We need 400 a year of the output-end cover of a 3 MPa hydraulic rotary actuator, which also locates it in a bracket plate 3 mm thick with a 9 mm centring hole. From the seam with the 29 mm body (the datum, with angles from a fixed barrier), it fits over a 19.77 mm liner that stands out 3.91 mm, seals in the cover with an 18 x 1 O-ring and must be nipped by 0.01 mm, and over two 2 mm pins at 7 mm radius and ±18° that stand out 5 mm; beyond the liner's end it holds an 8.05 mm washer with its O-ring to 1.7 mm, a 7.53 mm bush to 3.4 mm and a 4.5 x 1 O-ring on a 4.47 mm journal. On a 24 mm circle, M3 mounting screws pass through at 0, 120 and 240°, and M3 housing screws at 60, 180 and 300° reach 5.8 mm past the seam.

This cover carries the pull of the housing screws in its own threads, so its thickness comes first. At 6.2 mm it uses all 5.8 mm of screw, and the ends stay 0.4 mm below the bracket face. It is turned from aluminium 6061-T6 bar, then drilled and tapped.

The spigot, 9 mm across and 3 mm high, fills the bracket's hole and also houses the bush's end and the shaft O-ring. On the bracket face, the 0.2 mm fillet at its root would hold a sharp-edged plate up to 0.2 mm off the cover, so the root lies in a groove 1 mm wide and 0.3 mm deep. The fillet then ends 0.1 mm below the face, and a plain 9 mm hole seats flat. The O-ring's pocket ends 8.5 mm from the seam and the spigot at 9.2 mm, which leaves a 0.7 mm lip.

The liner's seat is 3.9 mm deep, so the seam closes as the liner is nipped. Covers are graded by this depth and matched to the liner. The pin holes are 2.05 mm wide and end 5.25 mm from the seam, 0.25 mm past the pins, so that the pins can't hold the seam open.

The model, in CadQuery:

```python
"""Plain half."""

import math
import cadquery as cq

BODY_D = 29
PLAIN_HALF_L = 6.2  # the halves close face to face, and the seam bears the housing screws and the mounting screws
BOSS_D = 9
PLAIN_BOSS_H = 3  # the centring spigot
RELIEF_W, RELIEF_DEPTH = 1, 0.3  # groove round the spigot's root: sinks its fillet below the edge of the bracket's hole
SHAFT_HOLE_D = 4.6
LEAD_IN = 0.3  # chamfer at the seam, at seats and round the bracket face
EDGE = 0.2  # broken edges
NICK = 0.1  # least break
TAPER = math.tan(math.radians(20))  # slope of the lead-ins that close a rubber seal
PCD = 24
MOUNT_ANGLES = (0, 120, 240)  # angles count from the middle of the barrier
SCREW_ANGLES = (60, 180, 300)
BOLT_HOLE_D = 3.2  # close clearance for M3
M3 = 3
HUB_D = 8
CHAMBER_L = 9.2
PORT_DEPTH = 5.3  # its share in the port half
PLAIN_DEPTH = CHAMBER_L - PORT_DEPTH
END_GAP = 0.1  # between each floor and the vane
LINER_D = 19.8
SEAT_LEAD_L = 0.6  # lead-in of its seat in each half
PIN_CIRCLE_R = 7
PIN_ANGLES = (18, -18)
PIN_SEAT_D, PIN_SEAT_DEPTH = 2.05, 1.35  # in the plain half: the pins end 0.25 short, and don't hold the seam open
HUB_RING_ROOM = 0.8  # O-ring 6 x 1, squeezed 20%: it presses the hub washer on the hub with about 15 N, and takes up wear
SHAFT_GROOVE_D, SHAFT_GROOVE_W = 6.2, 1.2  # O-ring 4.5 x 1, squeezed 13.5%; its bore closes to 4.2
WASHER_T = 1
WASHER_SEAT = WASHER_T - END_GAP + HUB_RING_ROOM
BEARING_D, BEARING_SEAT = 7.5, 3.4  # seat H7


def polar(r, angle):
    return r * math.cos(math.radians(angle)), r * math.sin(math.radians(angle))


def on_circle(r, angles):
    return [polar(r, angle) for angle in angles]


def rims(part, d, z):
    """The circular edges of diameter d at this height."""
    return part.edges("%CIRCLE").filter(lambda e: abs(2 * e.radius() - d) < 1e-4 and abs(e.Center().z - z) < 1e-4)


def half_blank(length, boss_h, depth, rim_chamfer, pin_d, pin_depth):
    """What both halves share. The face at the seam lies at z = 0, and x points at the barrier."""
    top = length + boss_h
    washer_end = depth + WASHER_SEAT
    bearing_end = depth + BEARING_SEAT
    groove_end = bearing_end + SHAFT_GROOVE_W
    profile = [
        (BODY_D / 2 - LEAD_IN, 0),
        (BODY_D / 2, LEAD_IN),
        (BODY_D / 2, length - rim_chamfer),
        (BODY_D / 2 - rim_chamfer, length),
        (BOSS_D / 2, length),
        (BOSS_D / 2, top - EDGE),
        (BOSS_D / 2 - EDGE, top),
        (SHAFT_HOLE_D / 2, top),
        # seats for liner, hub washer, bush and shaft O-ring
        (SHAFT_HOLE_D / 2, groove_end),
        (SHAFT_GROOVE_D / 2, groove_end),
        (SHAFT_GROOVE_D / 2, bearing_end + NICK),
        (SHAFT_GROOVE_D / 2 + NICK, bearing_end),
        (BEARING_D / 2, bearing_end),
        (BEARING_D / 2, washer_end + LEAD_IN),
        (HUB_D / 2, washer_end),
        (HUB_D / 2, depth),  # this mouth stays sharp, since a chamfer would leak round the hub; the washer has the lead-in
        (LINER_D / 2, depth),
        (LINER_D / 2, SEAT_LEAD_L),
        (LINER_D / 2 + TAPER * SEAT_LEAD_L, 0),
    ]
    chamber_floor = cq.Workplane(cq.Plane(origin=(0, 0, depth), xDir=(1, 0, 0), normal=(0, 0, -1)))
    return (
        cq.Workplane("XZ")
        .polyline(profile)
        .close()
        .revolve(360, (0, 0), (0, 1))
        # blind holes for the barrier's pins
        .copyWorkplane(chamber_floor)
        .pushPoints(on_circle(PIN_CIRCLE_R, PIN_ANGLES))
        .cskHole(pin_d, pin_d + 2 * LEAD_IN, 90, pin_depth)
    )


bracket_face = cq.Workplane("XY", origin=(0, 0, PLAIN_HALF_L))

half = half_blank(PLAIN_HALF_L, PLAIN_BOSS_H, PLAIN_DEPTH, LEAD_IN, PIN_SEAT_D, PIN_SEAT_DEPTH)

# relief groove in the bracket face, with the fillet of the spigot's root on its floor
half = half.cut(bracket_face.circle(BOSS_D / 2 + RELIEF_W).circle(BOSS_D / 2).extrude(-RELIEF_DEPTH))
half = rims(half, BOSS_D, PLAIN_HALF_L - RELIEF_DEPTH).fillet(EDGE)

# mounting holes and tapped holes run through
half = (
    half.copyWorkplane(bracket_face)
    .pushPoints(on_circle(PCD / 2, MOUNT_ANGLES))
    .cskHole(BOLT_HOLE_D, BOLT_HOLE_D + 2 * EDGE, 90)
    .copyWorkplane(bracket_face)
    .pushPoints(on_circle(PCD / 2, SCREW_ANGLES))
    .hole(M3)
)

result = half
```
